We need 1,500 right-hand case ends a year for a mains bench heater; a wider model will reuse them. Measure x from the middle, y rearward from the well's centre, z from the bench.
- Fascia and top plate end at x 74.5, plus 4 mm lips lying 1.4 mm under the surface. The fascia rises from y −152, z 30.5, leaning 34° for 98.5 mm. The top is z 102, the rear y 124.
- Their screw bosses end 11.5 mm deep at x 69: y 80 and 108, and 13 and 84 mm up the fascia. Each top boss presses with 25 N, or more when a hand leans near it.
- Base: top z 12.5, edge x 96.2 (rear wall 74.3), screw holes x 92.5, y ±76.
- Well rim: x 86.5, y ±57. Hot tray: x 92.2.
Outside, within x 117.5, stow a lifter: 8 mm rod, 66 x 14 mm grip. Warm air leaves here, through openings under 2.5 mm.

This end closes the case, lets warm air out and stores a tool. I mould it in flame-retardant PC-ABS V0 and draw the mould sideways, so the vents and the tool groove lie along the pull. Nothing on it depends on the case's width.

The wall is 2.5 mm thick, with its inner face at x 96.5, which leaves 4.3 mm of air beside the tray. At the seam it thins to a 1.2 mm skin that laps the neighbours' lips by 4 mm. Five slanted vents are 1.8 mm wide.

Four lugs reach in under the bosses, on webs that end 9.7 mm short of the screws. There, 25 N x 9.7 mm / 12 mm³ = 20 MPa. A hand near one lug loads it more, so that needs a test. Two posts take the base's screws.

The groove slopes 34° down to the rear, so weight keeps the lifter in. Its 8.2 mm seat is drilled after moulding, behind a mouth of about 7.7 mm, and the 8 mm rod can't roll out sideways.

The model, in CadQuery:

```python
"""Right cheek."""

from math import cos, radians, sin, tan
import cadquery as cq

WALL, DRAFT, RIB_DRAFT, GAP = 2.5, 1, 0.5, 0.2
SEAM, SIDE, BAND = 74.5, 99, 113  # half widths
BOTTOM, TOP, REAR = 9, 102, 124
SKIN = 1.2
LAP = 4
CORNER = 3.5
EDGE = 2
LIP_BLEND = 15
SLOPE, FASCIA_H, FASCIA_RISE, LEG = 34, 98.5, 13, 52
PANEL = cq.Plane(origin=(0, -152, 30.5), xDir=(1, 0, 0), normal=(0, -cos(radians(SLOPE)), sin(radians(SLOPE))))  # the fascia's face, from its lower edge
LEDGE_FRONT, LEDGE_REAR, BAND_FRONT, BAND_REAR = 96, 35, 44, 13  # heights of the band along each cheek
VENTS, VENT_W, VENT_L, VENT_PITCH, VENT_ANGLE, VENT_AT = 5, 1.8, 36, 6.5, 43, (89.5, 70)
GROOVE_X, GROOVE_UP, GROOVE_W, GROOVE_L = 108.5, 49, 8.2, LEG + 6
GROOVE_LIP = 0.3  # narrows the groove's mouth, so that a tool can't roll out
LUG_X, LUG_W, LUG_T, LUG_WEB = 69, 12, 2.8, 1.6
LUG_LEAN = (SIDE - WALL - LUG_X) * tan(radians(RIB_DRAFT))  # what draft takes off each face of a lug at its screw
TOP_LUGS, FRONT_LUGS = (80, 108), (13, 84)
BOSS_H = 9
CLEAR = 3.4
POST_X = 92.5
POST_Y = 76
POST_W = 7.5
POST_H = 10.5
POST_PILOT = 2.8
FOOT_H = 10
FLOOR = FOOT_H + WALL
BASE_FRONT = -142
BACK_TOP = TOP - CORNER
RIM = (173, 114)
RIM_GAP = 0.4


def on_panel(up, out=0):
    """y and z of a point up the fascia and out from it."""
    return PANEL.toWorldCoords((0, up, out)).toTuple()[1:]


def at_height(z, out):
    """y and z where a face parallel to the fascia reaches height z."""
    return on_panel((z - on_panel(0, out)[1]) / cos(radians(SLOPE)), out)


def rounded(points, radii):
    corners = [cq.Vector(y, z, 0) for y, z in points]
    face = cq.Face.makeFromWires(cq.Wire.makePolygon(corners, close=True))
    for corner, radius in zip(corners, radii):
        vertex = min(face.Vertices(), key=lambda v: (v.Center() - corner).Length)
        face = face.fillet2D(radius, [vertex])
    return face.outerWire()


def case_outline():
    """The side view that cheeks and centre section share."""
    lip = (on_panel(FASCIA_H)[1] - TOP) / tan(radians(SLOPE - 2))
    points = [at_height(BOTTOM, -FASCIA_RISE), (REAR - (TOP - BOTTOM) * tan(radians(RIB_DRAFT)), BOTTOM), (REAR, TOP),
              (on_panel(FASCIA_H)[0] + lip, TOP), on_panel(FASCIA_H), on_panel(0), on_panel(-0.5, -FASCIA_RISE)]
    return rounded(points, [CORNER, CORNER, CORNER, LIP_BLEND, CORNER, CORNER, 1])


def band_outline():
    """The sloping band and the front leg that stand out from each cheek."""
    rear = [(REAR - (TOP - z) * tan(radians(RIB_DRAFT)), z) for z in (BAND_REAR, LEDGE_REAR)]
    points = [at_height(BOTTOM, -FASCIA_RISE), at_height(BOTTOM, -FASCIA_RISE - LEG), at_height(BAND_FRONT, -FASCIA_RISE - LEG), *rear, at_height(LEDGE_FRONT, -FASCIA_RISE)]
    return rounded(points, [CORNER] * len(points))


def rectangle(y, z, width, height):
    """A side view's rectangle, centred on y and z."""
    return cq.Workplane("XY").moveTo(y, z).rect(width, height).val()


def inside(outline, depth=WALL):
    return outline.offset2D(-depth)[0]


def drawn(outline, start, end):
    """A side view drawn along x from start to end, narrowing on its way."""
    narrowed = outline.offset2D(-abs(end - start) * tan(radians(DRAFT)), "intersection")[0]
    sections = [
        wire.moved(cq.Location(cq.Plane.named("YZ", (x, 0, 0))))
        for wire, x in ((outline, start), (narrowed, end))
    ]
    return cq.Workplane(obj=cq.Solid.makeLoft(sections, True))


def lug_seats():
    """Where the cheeks' lugs meet the bosses of top plate and front; z points into the case."""
    tops = [cq.Plane(origin=(0, y, TOP - WALL - BOSS_H), xDir=(1, 0, 0), normal=(0, 0, -1)) for y in TOP_LUGS]
    return tops + [cq.Plane(origin=(0, *on_panel(up, -WALL - BOSS_H)), xDir=(1, 0, 0), normal=PANEL.zDir * -1) for up in FRONT_LUGS]


def cored(d, depth, place):
    """A moulded hole, up from its place; d is its size half way."""
    lean = depth / 2 * tan(radians(RIB_DRAFT))
    return cq.Workplane(obj=cq.Solid.makeCone(d / 2 + lean, d / 2 - lean, depth, pnt=cq.Vector(*place)))


GROOVE_END = cq.Plane(
    origin=PANEL.toWorldCoords((GROOVE_X, GROOVE_UP, -FASCIA_RISE - LEG - 3)),
    xDir=(1, 0, 0),
    normal=PANEL.zDir,
)


def groove(half):
    """A slanted U, open to the side."""
    flare = 10 * tan(radians(DRAFT))
    return (
        cq.Workplane(GROOVE_END)
        .moveTo(0, half)
        .threePointArc((-half, 0), (0, -half))
        .lineTo(10, -half - flare)
        .lineTo(10, half + flare)
        .close()
        .extrude(GROOVE_L)
    )


def cheek_outside():
    case = drawn(case_outline(), SEAM, SIDE).faces(">X").edges().fillet(EDGE)
    band = drawn(band_outline(), SEAM, BAND).faces(">X").edges().fillet(EDGE)
    return case.union(band).cut(groove(GROOVE_W / 2 - GROOVE_LIP))


def moulded_cheek():
    wall = SIDE - WALL
    room = (
        drawn(inside(case_outline()), SEAM, wall)
        .union(drawn(inside(band_outline()), SEAM, BAND - WALL))
        .cut(groove(GROOVE_W / 2 + WALL))
    )
    below = rectangle(REAR / 2, BACK_TOP - 2 * GAP - TOP / 2, REAR, TOP)
    rebate = (
        cq.Face.makeFromWires(inside(case_outline(), SKIN))
        .cut(cq.Face.makeFromWires(below))
        .Faces()[0]
        .outerWire()
    )
    rim_notch = rectangle(0, TOP, RIM[1] + 2 * (RIM_GAP + GAP), 8)
    base_start, base_end = BASE_FRONT - 3 * GAP, REAR - WALL - CORNER
    base_notch = rectangle((base_start + base_end) / 2, BOTTOM, base_end - base_start, 8)
    vents = (
        cq.Workplane("YZ", origin=(wall, *VENT_AT))
        .rarray(VENT_PITCH, 1, VENTS, 1)
        .slot2D(VENT_L, VENT_W, VENT_ANGLE)
        .extrude(WALL)
    )
    cheek = (
        cheek_outside()
        .cut(room)
        .cut(drawn(rebate, SEAM, SEAM + LAP))
        .cut(drawn(rim_notch, SEAM, RIM[0] / 2 + RIM_GAP))
        .cut(drawn(base_notch, SEAM, wall))
        .cut(vents)
    )
    for seat in lug_seats():
        # drawn from the wall toward the core, with y away from the case's inside
        root = cq.Plane(origin=seat.toWorldCoords((wall, 0, 0)), xDir=seat.yDir, normal=(-1, 0, 0))
        lug = (
            cq.Workplane(root)
            .moveTo(0, LUG_LEAN - LUG_T / 2)
            .rect(LUG_W, LUG_T)
            .extrude(wall - LUG_X + LUG_W / 3, taper=RIB_DRAFT)
        )
        web = (
            cq.Workplane(root)
            .moveTo(0, BOSS_H / 2)
            .rect(LUG_WEB, BOSS_H + 2)
            .extrude(wall - SEAM - LAP - GAP, taper=RIB_DRAFT)
        )
        slot = (  # the slot is open toward the core
            cq.Workplane(seat)
            .center(LUG_X - LUG_W / 2, 0)
            .slot2D(LUG_W + CLEAR, CLEAR)
            .extrude(LUG_T, both=True)
        )
        cheek = cheek.union(lug).union(web).cut(slot)
    post = (
        drawn(rectangle(0, FLOOR + POST_H / 2, POST_W, POST_H), wall, POST_X - POST_W / 2)
        .faces("<X")
        .edges("|Z")
        .fillet(3)
    )
    for y in (-POST_Y, POST_Y):
        cheek = cheek.union(post.translate((0, y, 0))).cut(cored(POST_PILOT, POST_H, (POST_X, y, FLOOR)))
    return cheek


# the tool's seat is drilled behind the groove's lips
tool_seat = cq.Workplane(GROOVE_END).circle(GROOVE_W / 2).extrude(GROOVE_L)

result = moulded_cheek().cut(tool_seat)
```
